Last gear in a robot car's gearbox: it takes the torque from a small pinion and turns the wheel's shaft.

- Pinion: 13 teeth, module 0.3, 20°, profile shift +0.3, hardened steel, 2.5 mm wide. The axes are 6.3 mm apart.
- Required reduction: 28:13.
- Shaft: a seat ground to 2.23 mm and 2.1 mm long, which ends at the shoulder of a 2.97 mm journal.
- A bronze bush with a 6.5 mm flange starts 0.1 mm beyond that shoulder. The gear's side takes the shaft's thrust against it.
- Torque is 0.04 N m in steady running and up to 0.15 N m stalled, in both directions.
- The housing is closed and greased.
- Two per car, so 10,000 a year.

With 28 teeth the standard centre distance would be 0.3 × 41 / 2 = 6.15 mm. The axes are 6.3 mm apart, so I shift this gear's profile by +0.24, which with the pinion's +0.3 closes the gap. The tips come to 9.14 mm.

Stalled, the tooth force is 0.15 / 0.0043 = 35 N. On a 1.8 mm face, with a form factor of 0.38, that is 170 MPa. 42CrMo4 bar as supplied, at about 30 HRC, carries it without hardening. The gear is turned, reamed and hobbed, then oiled against rust.

The bore is 2.2 mm, 0.03 mm under the seat, and the press fit alone carries the torque. By calculation the steel right round the bore yields at this fit, so slip torque must be tested on samples.

The bore's lead-in is only 0.15 mm. A larger one would eat up the narrow ring on which the shaft's shoulder stops.

The model, in FreeCAD:

```python
"""Output gear."""

import FreeCAD as App
import Part
from FreeCAD import Vector
from math import acos, cos, degrees, pi, radians, sin, tan

FINE_LEAD = 0.15
MODULE, PRESSURE_ANGLE, BACKLASH = 0.3, 20, 0.015
WHEEL_TEETH = 28
OUTPUT_SHIFT = 0.24
WHEEL_W = 1.8
OUTPUT_BORE = 2.2


def polar(r, angle):
    return Vector(r * cos(radians(angle)), r * sin(radians(angle)), 0)


def circles(part, radius, z=None):
    """The round edges of that radius, at height z if one is given."""
    found = [e for e in part.Edges if isinstance(e.Curve, Part.Circle) and abs(e.Curve.Radius - radius) < 1e-3]
    return found if z is None else [e for e in found if abs(e.Curve.Center.z - z) < 1e-3]


def tip_d(teeth, shift):
    return MODULE * (teeth + 2 + 2 * shift)


def gear_outline(teeth, shift):
    """Involute teeth, the first of them on +x."""
    angle = radians(PRESSURE_ANGLE)
    pitch_r = MODULE * teeth / 2
    base_r, tip_r, root_r = pitch_r * cos(angle), tip_d(teeth, shift) / 2, pitch_r - MODULE * (1.25 - shift)
    thick = MODULE * (pi / 2 + 2 * shift * tan(angle)) - BACKLASH

    def half(r):
        at = acos(min(base_r / r, 1))
        return degrees(thick / 2 / pitch_r + tan(angle) - angle - tan(at) + at)

    foot_r = max(base_r, root_r)
    flank = (foot_r, (foot_r + tip_r) / 2, tip_r)
    arcs = []
    for k in range(teeth):
        at, gap = k * 360 / teeth, (k + 0.5) * 360 / teeth
        arcs.append(Part.Arc(*[polar(r, at - half(r)) for r in flank]))
        arcs.append(Part.Arc(*[polar(tip_r, at + s * half(tip_r)) for s in (-1, 0, 1)]))
        arcs.append(Part.Arc(*[polar(r, at + half(r)) for r in flank[::-1]]))
        arcs.append(Part.Arc(polar(foot_r, at + half(foot_r)), polar(root_r, gap), polar(foot_r, 2 * gap - at - half(foot_r))))
    return Part.Face(Part.Wire([arc.toShape() for arc in arcs]))


teeth = WHEEL_TEETH
shift = OUTPUT_SHIFT
width = WHEEL_W
bore = OUTPUT_BORE
lead_in = FINE_LEAD

outline = gear_outline(teeth, shift)
gear = outline.extrude(Vector(0, 0, width))
gear = gear.cut(Part.makeCylinder(bore / 2, width + 2, Vector(0, 0, -1)))
gear = gear.makeChamfer(lead_in, circles(gear, bore / 2, width))

result = gear
Part.show(result)
```
